A safety scanner looks out through a slot round the rear of a robot's base. The slot needs a floor, and a screen in front of the electronics.

Heights are from the room's floor; x and y from the base's centre, y rearward.
- Slot: z = 152 to 192, open from y = 259 round the rear.
- Lower cover: 1.5 mm steel, top edge at z = 152. Inner faces at x = ±323.5 and y = 420.5; slanted corners from (±323.5, 335) to (±199.5, 420.5).
- Upper cover: slides on from the rear after the lower one. In front of y = 259 its side walls reach down to z = 152.5, with inner faces at x = ±323.5.
- Scanner: hangs at (0, 333), underside at z = 157.5. It must see at least 200 degrees.
- Electronics reach back to y = 232; frame braces below reach z = 144.
- The cover's top edge is otherwise free and must not flap.
- Only wiping and hand pressure act on it.
- Quantity: 60 a year.

Floor and screen meet along one straight line at y = 259, so a single sheet with a single bend makes both. It is 1.5 mm DC01 like the cover, laser cut, welded in and coated with it.

The floor's top is level with the cover's edge at z = 152. It leaves 5.5 mm under the scanner and more than 6 mm over the braces. Its outline keeps 0.2 mm from the cover's walls, enough to slip in and close enough to weld. Once welded, it ties the cover's free edge together all round the rear.

The screen rises 44 mm, to z = 196. That is 4 mm above the slot's upper edge, so no level line of sight passes over it from outside. It stands exactly where the slot begins. From the scanner's axis the slot's ends lie 103 degrees to either side, so about 205 degrees stay open. The screen's ends lean in by 1 mm, which eases it in between the covers.

The part in FreeCAD (millimetres):

```python
"""Scanner ledge."""

import FreeCAD as App
import Part
from FreeCAD import Vector
from math import pi, tan

SKIN = 1.5
HALF_W = 325
SIDE_END_Y = 336
REAR_Y, REAR_HALF = 422, 200
SLOT_Y, SLOT_Z0, SLOT_Z1 = 259, 152, 192


def both(half):
    """An outline from its right half."""
    return [*half, *((-p[0], *p[1:]) for p in reversed(half))]


def plan(inset=0):
    """The two rear corners of the base's right side, from the front to the rear, moved in by inset."""
    slant = Vector(REAR_HALF - HALF_W, REAR_Y - SIDE_END_Y, 0).getAngle(Vector(0, 1, 0))
    side, rear = (inset * tan(a / 2) for a in (slant, pi / 2 - slant))
    return [(HALF_W - inset, SIDE_END_Y - side), (REAR_HALF - rear, REAR_Y - inset)]


def plate(points, direction):
    points = [Vector(*p) for p in points]
    return Part.Face(Part.makePolygon(points + points[:1])).extrude(direction)


def make_scanner_ledge():
    side, rear = plan(SKIN + 0.2)
    radius = SKIN  # inner radius of the bend
    bend_y, bend_z = SLOT_Y + radius, SLOT_Z0 + radius

    floor = plate([(x, y, SLOT_Z0) for x, y in both([(side[0], bend_y), side, rear])],
                  Vector(0, 0, -SKIN))

    # the baffle's ends lean in by 1 over its full height
    top_z = SLOT_Z1 + 4
    bend_x = side[0] - radius / (top_z - SLOT_Z0)
    baffle = plate([(x, SLOT_Y, z) for x, z in both([(bend_x, bend_z), (side[0] - 1, top_z)])],
                   Vector(0, -SKIN, 0))

    section = [Vector(x, bend_y, z) for x, z in both([(bend_x, SLOT_Z0), (bend_x, SLOT_Z0 - SKIN)])]
    bend = Part.Face(Part.makePolygon(section + section[:1])).revolve(
        Vector(0, bend_y, bend_z), Vector(-1, 0, 0), 90)

    return floor.multiFuse([bend, baffle]).removeSplitter()


result = make_scanner_ledge()
Part.show(result)
```
